- The outer skin of a buoyancy block on an underwater vehicle. It protects a block of rigid foam from knocks and abrasion.
- The foam is cut afterwards to fit the room you leave. It carries the water pressure by itself, and at least 1 litre of it is needed.
- Below: a flat shelf with a raised pad 99.5 × 137 mm, 2 mm high, corner radii 14.5 mm inboard and 9.5 mm outboard. The pad lies from 77.5 to 177 mm out from the vehicle's centre plane. The shell must locate on this pad.
- Room, from the vehicle's centre plane: a housing flange reaches out to 71 mm and a side plate stands at 180 mm. Lengthwise 145 mm is free, and 94 mm above the shelf.
- Straps run over the top in both directions.
- 50 m depth, sunlight, pool chlorine.
- 40 a year.

Since the foam takes the pressure, this wall only has to resist scuffs, and every gram of it costs lift. I make it 1.2 mm thick. Water can enter from below, so the skin never sees a pressure difference.

The shell is a box, 102.5 × 140 × 90 mm, open at the bottom. Its inside clears the shelf's pad by 0.3 mm, so the rim drops over the pad and can't slide. It stands 5 mm from the flange and 1.5 mm from the side plate. Foam cut with 0.3 mm of play has about 1.16 litres.

The top edges are rounded to 10 mm, which lets the straps bend over without cutting in. Upright corners are 16 mm inboard and 11 mm outboard. PETG prints it roof down, with support only under the rounded edges.

CAD program (CadQuery, mm):

```python
"""Float shell."""

import cadquery as cq

FLOAT_X = (76, 178.5)
FLOAT_L = 140
FLOAT_H = 90
FLOAT_R = (16, 11)  # upright edges, inboard and outboard
FLOAT_TOP_R = 10
FLOAT_WALL = 1.2  # a skin on the rigid core


def float_body(inset=0):
    x0, x1 = FLOAT_X[0] + inset, FLOAT_X[1] - inset
    return (
        cq.Workplane("XY", origin=(x0, 0, 0))
        .box(x1 - x0, FLOAT_L - 2 * inset, FLOAT_H - inset, centered=(False, True, False))
        .edges("|Z and <X")
        .fillet(FLOAT_R[0] - inset)
        .edges("|Z and >X")
        .fillet(FLOAT_R[1] - inset)
        .faces(">Z")
        .edges()
        .fillet(FLOAT_TOP_R - inset)
    )


room = float_body(FLOAT_WALL)
shell = float_body().cut(room)

result = shell
```
